The camera on our drone needs a dark front pane round its lens, to hide the module behind. Datum: the lens axis, on the flat floor of a recess in the camera's face.

The recess is a trapezium with 1 mm corners. Its bottom edge is 16.4 wide and 4.9 below the axis; its top edge is 20 wide and 4.5 above. The walls open outward at 6°. It is 2.3 mm deep at the bottom edge and deeper above. The lens's nose stands 0.8 mm out of the floor, 4.1 across at its foot and 3.8 at its tip. The pane mustn't cover the lens or stick out of the recess, as the camera tilts close to the ground. It carries no load. Make 100,000 a year.

Only looks and fit matter here, so this is a black PC moulding from a polished cavity, glued to the floor of the recess. It follows the trapezium with 0.05 mm to spare all round and is 1 mm thick, so the lens's nose ends 0.2 behind its face.

A 4.2 mm hole clears the nose. Round it stands a ring 0.5 high and 7 across at its top, with a sloping inside that opens away from the lens. With the ring the pane is 1.5 thick, less than the 2.3 of the recess at its shallowest, so the camera's rim takes any knock first. The edges have 2° of draft and everything draws one way.

The part in CadQuery (millimetres):

```python
"""Lower pane. The origin lies on the camera's tilt axis, 9.8 behind the recess's floor and 7.3 above the lens axis; the pane faces -y, and z is up."""

import math
import cadquery as cq

PANE_T = 1
PANE_FLOOR = -9.8
LOWER_WINDOW = ((8.2, -12.2), (10, -2.8))
LENS_Z = -7.3
EYE_D = 7.6


def tan(degrees):
    return math.tan(math.radians(degrees))


def post(d, root, tip, draft=0.7):
    """A round boss or core pin along y, on the lens axis: d across at its tip, drafted toward its root."""
    length = abs(tip - root)
    return cq.Solid.makeCone(
        d / 2 + length * tan(draft),
        d / 2,
        length,
        cq.Vector(0, root, LENS_Z),
        cq.Vector(0, tip - root, 0),
    )


def window(size, less=0.0):
    """A four-sided window of the camera's face, on the floor of its recess."""
    (w0, z0), (w1, z1) = size
    return (
        cq.Workplane("XZ", origin=(0, PANE_FLOOR, 0))
        .polyline([(-w0, z0), (w0, z0), (w1, z1), (-w1, z1)])
        .close()
        # in by the corner radius, then back out to round the corners
        .offset2D(-1)
        .offset2D(1 - less)
    )


bore = 4.2

face = PANE_FLOOR - PANE_T
result = (
    window(LOWER_WINDOW, 0.05)
    .extrude(PANE_T, taper=2)
    .union(post(EYE_D - 0.6, face + 0.1, face - 0.5, 25))
    .cut(post(EYE_D - 2.6, face - 1, face, 25))
    .cut(
        cq.Workplane("XZ", origin=(0, PANE_FLOOR + 1, LENS_Z))
        .circle(bore / 2)
        .extrude(PANE_T + 2)
    )
)
```
